This piece closes the rear end of the hydraulic cylinder that moves a robot's elbow, and ties the cylinder to the eye on its anchor pin. Measured from that pin's axis, the eye's neck ends at 38 and is tapped M16 × 1.5, for a stud of 32 that goes 16 deep into neck and base alike; the tube, 52 outside and 40 in the bore, begins at 56 and is threaded M44 × 1.5 inside from 59 to 73, with a 41 × 2 O-ring ahead of the thread, in a bore of 45. The piston must come to rest at 78, and a hose valve M8 × 1 has to face square to the pin. Oil reaches 230 bar, the rod pulls with 20 kN, and twenty are needed a year.

With the piston stalled at the far end, oil pushes this piece out of its tube with up to 1,590 mm² × 23 MPa = 37 kN. The M44 thread is 13 long and shears over roughly 900 mm², so it sees about 40 MPa, which C45 takes easily.

Almost everything is round, so it is turned: a head of 54 that seats on the tube's end, a relief for the O-ring, the thread, and a boss of 27. The boss stops the piston at 78 and holds it 6 off the face, so oil can reach the piston to start it.

Oil enters by a port on a milled flat and a 4 mm drilling 16 from the axis, which leaves 6 mm of metal to the M16 thread. Where a thread comes tight is not known beforehand, so the port is cut at a mark made on a trial tightening. Four 5 mm holes in the rear take a face spanner.

The part in CadQuery (millimetres):

```python
"""Elbow base."""

import cadquery as cq

PITCH = {3: 0.5, 4: 0.7, 5: 0.8, 6: 1, 8: 1.25, 10: 1.5, 12: 1.75, 16: 1.5}  # ISO 261
CORE = {3: 2.5, 4: 3.3, 5: 4.2, 6: 5, 8: 6.8, 10: 8.5, 12: 10.2, 16: 14.5}
RELIEF, RELIEF_UNDER = 3, 2.4  # thread relief: width, and what it takes off the diameter
LEAD_IN = 0.5
PORT = 8
PORT_PITCH = 1
PORT_DEPTH = 7
EYE_NECK = 38
EYE_THREAD = 16
EYE_SHANK = 16
EYE_TAPPED = EYE_SHANK + 2.5  # depth of the thread that takes a stud or a rod's end
BASE_HEAD = 18
CAP_SPIGOT = 16
PISTON_HOME = 78
SPANNER_HOLE = (5, 6)  # for the pins of a face spanner, in piston, gland and base
RAM_DRILLING = 4

outside, bore, rod = 52, 40, 22
thread = bore + 4
boss = rod + 5
oil_radius = rod / 2 + 5

start = EYE_NECK + BASE_HEAD
face_z = start + CAP_SPIGOT
port_x, port_z = outside / 2, EYE_NECK + BASE_HEAD / 2


def disc(d, z0, z1):
    return cq.Workplane("XY", origin=(0, 0, z0)).circle(d / 2).extrude(z1 - z0)


# The stepped round, its outer corners chamfered
part = (
    disc(outside + 2, EYE_NECK, start).edges("%CIRCLE").chamfer(LEAD_IN)
    .union(disc(thread - RELIEF_UNDER, start, start + RELIEF))
    .union(disc(thread, start + RELIEF, face_z).edges("%CIRCLE").chamfer(LEAD_IN))
    .union(disc(boss, face_z, PISTON_HOME).faces(">Z").edges().chamfer(LEAD_IN))
)

# Blind tapped hole, drilled three pitches deeper than the thread
part = (
    part
    .cut(disc(CORE[EYE_THREAD], EYE_NECK, EYE_NECK + EYE_TAPPED + 3 * PITCH[EYE_THREAD]))
    .cut(disc(EYE_THREAD, EYE_NECK, EYE_NECK + EYE_TAPPED))
)

# A port on a flat, and the drilling from it to the chamber. Tube, gland, base and eye are first tightened on trial and marked, and the ports are cut at the marks:
# so they face the same way, square to the eye's pin, and no seal's seat is faced to suit.
flat = (
    cq.Workplane("XY")
    .box(outside - port_x, 2 * outside, 14, centered=(False, True, True))
    .translate((port_x, 0, port_z))
)
port = cq.Workplane("YZ", origin=(port_x, 0, port_z))
drilling = (
    cq.Workplane("XY", origin=(oil_radius, 0, face_z))
    .circle(RAM_DRILLING / 2)
    .extrude(port_z - face_z)
)
part = (
    part.cut(flat)
    .cut(port.circle((PORT - PORT_PITCH) / 2).extrude(oil_radius - port_x))
    .cut(port.circle(PORT / 2).extrude(-(PORT_DEPTH - 0.5)))
    .cut(drilling)
)

# In the outer face of a gland or base, toward its rim.
spanner_holes = (
    cq.Workplane("XY", origin=(0, 0, EYE_NECK))
    .polarArray(((outside + rod) / 2 + 4) / 2, 45, 360, 4)
    .circle(SPANNER_HOLE[0] / 2)
    .extrude(SPANNER_HOLE[1])
)

result = part.cut(spanner_holes)
```
